Close the front end of a delivery robot's chassis against rain and knocks, and carry two panel units. 50 a year.

- Datum: ground under the chassis centre; x right, y forward, z up.
- Behind it: deck covers end at y = 288, with their top at z = 315 and sides at x = ±199. The surfaces should run on. Between x = ±178 the deck already ends at y = 207, which leaves an opening for the box's hinge.
- Brackets: tops at z = 312, M4 nuts at x = ±140, y = 318.
- Side plates: outer faces at x = ±189, up to z = 303 and y = 360, with M4 nuts at y = 350, z = 288. Soft 6 mm spacers sit on them.
- Main switch and charging socket: M16 threads, collars of 20, 26 deep, facing forward at x = 105 and 65, z = 275.
- Room: stay above z = 210 for steps, below z = 320 and behind y = 410 for the tilting cargo box.
- Sun, splashes, a hand leaning on it.

At 50 a year a one-piece cap with a top, a front and two sides suits vacuum forming: one plug, no mould. ASA stands the sun, and a 3 mm wall matches the brackets, whose tops lie 3 below the deck. The sheet has to start at about 6 mm, because it thins: drawn 90 deep over a plug of 400 x 95, in a frame 50 clear all round, its area grows from 0.098 to 0.187 m², 1.9 times, which leaves 3.1 on average. Measure the first cap's wall at the top screws.

The shell runs from y = 289 at the top, 1 mm clear of the deck covers, to y = 378. Its front inner face is then 15 ahead of the side plates. It is open behind and below, with the lower edge at 222 to 224, over a 200 step. The rear edge is trimmed 1.2° off upright, so the gap to the deck covers grows to about 3 at the foot of each side.

The sides taper by 1.2° toward the front for the plug, and outer edges have a radius of 12. At the side screws the taper leaves about 5.7 to the plate, which the soft spacers take up.

Two 16.5 holes for the panel units are routed. The 5 mm screw holes, two above and one in each side, are drilled in a jig and leave play for M4.

The model, in CadQuery:

```python
"""Nose cover."""

import math
import cadquery as cq

FRAME_X = 189
SIDE_T = 4
INNER_X = FRAME_X - SIDE_T
BRACKET_REACH = 45
SKIN, DRAFT = 3, 1.2  # formed sheet
DECK_Z = 315
DECK_X = 199
DECK_R = 12
NOSE_Y, NOSE_FOOT = (289, 378), 224
DECK_SCREW_X = INNER_X - BRACKET_REACH
NOSE_SCREWS = (318,)
NOSE_SIDE_SCREW = (350, 288)
SWITCH_AT, CHARGE_AT = (105, 275), (65, 275)
SIDES = (1, -1)


def tan(degrees):
    return math.tan(math.radians(degrees))


def cap_body(seam, tip, foot, wall=0, more=0):
    """Solid end of the chassis, from the seam to its tip; wall shrinks it and more lengthens its two open sides."""
    back, low, top = seam - more, foot - more, DECK_Z - wall
    nose = tip - wall
    half = lambda y: DECK_X - wall - (y - seam) * tan(DRAFT)
    return (
        cq.Workplane("XY", origin=(0, 0, low))
        .polyline([(half(back), back), (half(nose), nose), (-half(nose), nose), (-half(back), back)])
        .close()
        .extrude(top - low)
        .edges()
        .filter(lambda e: e.Center().y > back + 1 and e.Center().z > low + 1)
        .fillet(DECK_R - wall)
    )


def cap_shell(seam, tip, foot):
    """Its formed skin. The rear edge is trimmed square to the tool's pull, the lower edge along it."""
    t = tan(DRAFT)
    corner_y = seam + t * (DECK_Z - foot + (tip - seam) * t) / (1 + t**2)
    corner_z = foot - (tip - corner_y) * t
    trim = (
        cq.Workplane("YZ")
        .polyline([
            (seam - 10 * t, DECK_Z + 10),
            (corner_y, corner_z),
            (tip + 10, foot + 10 * t),
            (tip + 10, DECK_Z + 10),
        ])
        .close()
        .extrude(DECK_X + 5, both=True)
    )
    return cap_body(seam, tip, foot, 0, 8).cut(cap_body(seam, tip, foot, SKIN, 10)).intersect(trim)


deck_holes = (
    cq.Workplane("XY", origin=(0, 0, DECK_Z))
    .pushPoints([(s * DECK_SCREW_X, y) for s in SIDES for y in NOSE_SCREWS])
    .circle(5 / 2)
    .extrude(-SKIN)
)
side_holes = (
    cq.Workplane("YZ", origin=(DECK_X, 0, 0))
    .pushPoints([NOSE_SIDE_SCREW])
    .circle(5 / 2)
    .extrude(-2 * DECK_X)
)
nose_holes = (
    cq.Workplane("XZ", origin=(0, NOSE_Y[1] - SKIN, 0))
    .pushPoints([SWITCH_AT, CHARGE_AT])
    .circle(16.5 / 2)
    .extrude(-SKIN)
)

result = cap_shell(*NOSE_Y, NOSE_FOOT).cut(deck_holes).cut(side_holes).cut(nose_holes)
```
